Four of these are wanted a year, two for each robot. A pair carries a small lidar and lets its tilt be set by hand.

Datum: the tilt axis and the middle plane between the pair; z points from the axis to the lidar.

- A fixed post stands between the pair, with side faces at y = ±29. An M5 screw on the axis clamps each part to it.
- The post's corners reach 54 mm from the axis and must pass under the lidar's seat.
- The lidar's base is 62 mm square and rests at z = 66. It has M3 threads at x = ±20, y = ±14, so each part takes two.
- The lidar weighs 210 g, with its centre about 106 mm from the axis. Ruts give 3 g.
- It works outdoors at the top of a mast.

One bend does the job: a leg on the post's side and a flange under the lidar. I cut it from 3 mm 5052 and fold it. The part is symmetrical fore and aft, so the same piece, turned round, serves the other side.

The leg is 30 mm wide at the pivot, with its lower corners rounded to 12 mm. It widens to 60 mm at the flange, because the two M3 screws are 40 mm apart. The flange's underside is 63 mm from the axis. With screw heads 1.65 mm high, 7 mm remain over the post's corners.

The M5 hole is 5.5 mm, a plain clearance hole, since clamping and not the hole holds the tilt. Tumbling takes off the sharp edges that a hand meets when it sets the angle. The aluminium stays bare.

CAD program (FreeCAD, mm):

```python
"""Lidar ear."""

import FreeCAD as App
import Part
from FreeCAD import Vector

MEDIUM = 3  # sheet thickness
BEND_R = {MEDIUM: 4}
CLEAR = {3: 3.4, 5: 5.5}
LIDAR_ARM = 66
LIDAR_POST = (58, 24)
X, Y, Z = Vector(1, 0, 0), Vector(0, 1, 0), Vector(0, 0, 1)


def prism(points, way):
    """Extrudes the polygon through the points."""
    return Part.Face(Part.makePolygon(points + points[:1])).extrude(way)


def rounded(shape, radius, *centres):
    """Fillets the edges that have their middles at these centres."""
    edges = [e for e in shape.Edges if any((e.CenterOfMass - c).Length < 1e-3 for c in centres)]
    return shape.makeFillet(radius, edges)


def holes(shape, spots, d, depth):
    """Drills at spots (place, direction out of the work)."""
    for place, out in spots:
        shape = shape.cut(Part.makeCylinder(d / 2, depth + 2, place + out, -out))
    return shape


y = LIDAR_POST[0] / 2 + MEDIUM
LIDAR_EAR_SCREW = [(Vector(0, y, 0), Y)]
LIDAR_SCREWS = [(Vector(x, 14, LIDAR_ARM - MEDIUM), -Z) for x in (-20, 20)]

# The folded sheet, at full width
section = [
    (y, -15),
    (y, LIDAR_ARM),
    (4, LIDAR_ARM),
    (4, LIDAR_ARM - MEDIUM),
    (y - MEDIUM, LIDAR_ARM - MEDIUM),
    (y - MEDIUM, -15),
]
ear = prism([Vector(-30, *p) for p in section], X * 60)
ear = rounded(ear, BEND_R[MEDIUM], Vector(0, y - MEDIUM, LIDAR_ARM - MEDIUM))
ear = rounded(ear, BEND_R[MEDIUM] + MEDIUM, Vector(0, y, LIDAR_ARM))

# Its outline, seen along y
right = [(15, -13), (15, LIDAR_ARM - 24), (30, LIDAR_ARM - 16), (30, LIDAR_ARM)]
corners = right + [(-x, z) for x, z in reversed(right)]
side = prism([Vector(x, 0, z) for x, z in corners], Y * (2 * y))
side = rounded(side, 12, *[Vector(x, y, -13) for x in (-15, 15)])
side = rounded(side, 6, *[Vector(x, y, LIDAR_ARM - 24) for x in (-15, 15)])

ear = ear.common(side)
ear = holes(ear, LIDAR_EAR_SCREW, CLEAR[5], MEDIUM)
ear = holes(ear, LIDAR_SCREWS, CLEAR[3], MEDIUM)

result = ear.removeSplitter()
Part.show(result)
```
